On a laser welding head the filler wire must meet the laser spot. The operator uses this part to shift the wire's guide sideways and fix it there.

- Datum: the near face of the support arm, which is 8 mm thick and has an M12 thread right through it.
- The guide's holder, 17 mm thick, is clamped on this part's end by an M5 screw 25 long. At mid setting the holder stands 2 mm off the datum.
- Travel: 2 mm either way from there.
- A standard thin M12 nut, 6 mm high, locks the setting on the arm's far side, and must be fully on the thread at both ends of travel.
- Set by hand, without a tool for turning.
- Carried mass under 0.2 kg; vibration and weld spatter.
- 200 a year.

A screw gives the fine travel and the lock in one piece: M12, turned from C45 and zinc plated. The 1.75 mm pitch covers the 4 mm of travel in about 2.3 turns.

The length follows from the far setting, where the end stands 4 mm out of the arm. Add 8 mm of arm and 6 of nut, and 18 mm of thread are in use. The thread runs 18.85 mm, so the nut stays fully engaged. An undercut 9.5 mm across and 3.15 wide follows, which lets the threading tool run out before the head.

The head is 16 mm across and 6 thick, for the fingers. A smooth rim would miss the need to be set by hand, since gloved or oily fingers slip on it. So the rim has a straight knurl of 0.8 mm pitch: 63 grooves, 0.25 mm deep. The edge towards the nut would be sharp to the fingers, so it has a chamfer of 1 mm like the outer one. At mid setting 6 mm stay free between nut and head.

The M5 thread in the other end is 10 mm deep. The holder's screw reaches 8 mm into it and pulls the holder flat on the end face. That screw is loosened while the adjuster turns, so the guide keeps its angle.

The model, in CadQuery:

```python
"""Guide adjuster. z runs from the end that carries the holder, at z = 0, to the head; at mid setting the arm's near face, the datum, lies at z = 2."""

import cadquery as cq

PITCH = {5: 0.8}


def tap_drill(m):
    return round(m - PITCH[m] + 0.01, 1)


M12_RELIEF = (9.5, 3.15)  # diameter, width
ADJUSTER_M = 12
ADJUSTER_L = 22
ADJUSTER_HEAD = (16, 6)
KNURL_GROOVES = 63  # round the head, at 0.8 mm pitch
EDGE = 1  # chamfer of the outside corners
ADJUSTER_THREAD = (5, 10)  # M, depth

shank_r = ADJUSTER_M / 2
relief_r = M12_RELIEF[0] / 2
head_r = ADJUSTER_HEAD[0] / 2
top = ADJUSTER_L + ADJUSTER_HEAD[1]

# half section (r, z)
ADJUSTER_PROFILE = [
    (0, 0),
    (shank_r - EDGE, 0),
    (shank_r, EDGE),
    (shank_r, ADJUSTER_L - M12_RELIEF[1]),
    (relief_r, ADJUSTER_L - M12_RELIEF[1]),
    (relief_r, ADJUSTER_L),
    (head_r - EDGE, ADJUSTER_L),
    (head_r, ADJUSTER_L + EDGE),
    (head_r, top - EDGE),
    (head_r - EDGE, top),
    (0, top),
]

adjuster = cq.Workplane("XZ").polyline(ADJUSTER_PROFILE).close().revolve(360, (0, 0, 0), (0, 1, 0))

# threads are plain, at the major diameter
m, depth = ADJUSTER_THREAD
thread = cq.Workplane("XY").circle(m / 2).extrude(depth)
drill = cq.Workplane("XY").circle(tap_drill(m) / 2).extrude(depth + 2.5 * PITCH[m])
adjuster = adjuster.cut(thread.union(drill))

# straight knurl, 0.25 deep
groove = (
    cq.Workplane("XY")
    .polyline([(-0.25, -0.05), (0.05, -0.35), (0.05, 0.35), (-0.25, 0.05)])
    .close()
    .extrude(ADJUSTER_HEAD[1])
    .val()
)
knurl = (
    cq.Workplane("XY", origin=(0, 0, ADJUSTER_L))
    .polarArray(head_r, 0, 360, KNURL_GROOVES)
    .eachpoint(lambda loc: groove.moved(loc), True)
)

result = adjuster.cut(knurl)
```
